An ultrasonic range sensor looks out through the flat side cover of a public robot. Please design the recess that holds it, 240 a year.

Zero is the outer face of the cover. The cover is white painted aluminium, 1.5 mm thick, with a round hole of 34.6 mm. The sensor has a head 26 mm in diameter and 6 mm high. Behind the head is an M16 x 1 barrel 20 mm long, with a nut 8 mm high on it. It weighs 18 g.

The sensor's face must lie at least 4 mm behind the cover's face, where passing trolleys can't strike it, and nothing may stand in front of it. From outside no screws should show, and the edge of the hole should be lined. There is ample room behind the cover.

This is a small funnel with a flange, different at every depth. For 240 a year I print it in PA12 powder and paint it white like the cover, which avoids a mould.

The floor of the cup lies 11 mm behind the cover's face and has a 16.6 mm hole for the barrel. With its 6 mm head on that floor, the sensor's face is 5 mm back. The floor is 2.5 mm thick, so the 20 mm barrel has plenty of thread left for its nut.

The wall opens from 27 mm at the floor to 31 mm at the mouth and so stays out of the sensor's view. Outside, the cup is 34 mm in diameter. It passes the hole with 0.3 mm all round and stands 0.5 mm proud, so it lines the cut edge.

A flange of 58 x 37 mm lies behind the cover. It gives about 900 mm² for adhesive, so no screws show.

The model, in CadQuery:

```python
"""Side cup."""

import cadquery as cq

COVER_T = 1.5
SIDE_PORT_D = 34
SONAR_DEPTH = 11

d = SIDE_PORT_D
panel = COVER_T

r = d / 2
cup = (
    cq.Workplane("XZ")
    .polyline([
        (8.3, -SONAR_DEPTH - 2.5),
        (r, -SONAR_DEPTH - 2.5),
        (r, 0.5),
        (r - 1.5, 0.5),
        (r - 3.5, -SONAR_DEPTH),
        (8.3, -SONAR_DEPTH),
    ])
    .close()
    .revolve(360, (0, 0, 0), (0, 1, 0))
)
flange = cq.Workplane("XY", origin=(0, 0, -panel)).slot2D(d + 24, d + 3).extrude(-2.5)
bore = cq.Workplane("XY", origin=(0, 0, -panel - 2.5)).circle((d - 3.6) / 2).extrude(panel + 2.5)

result = cup.union(flange).cut(bore)
```
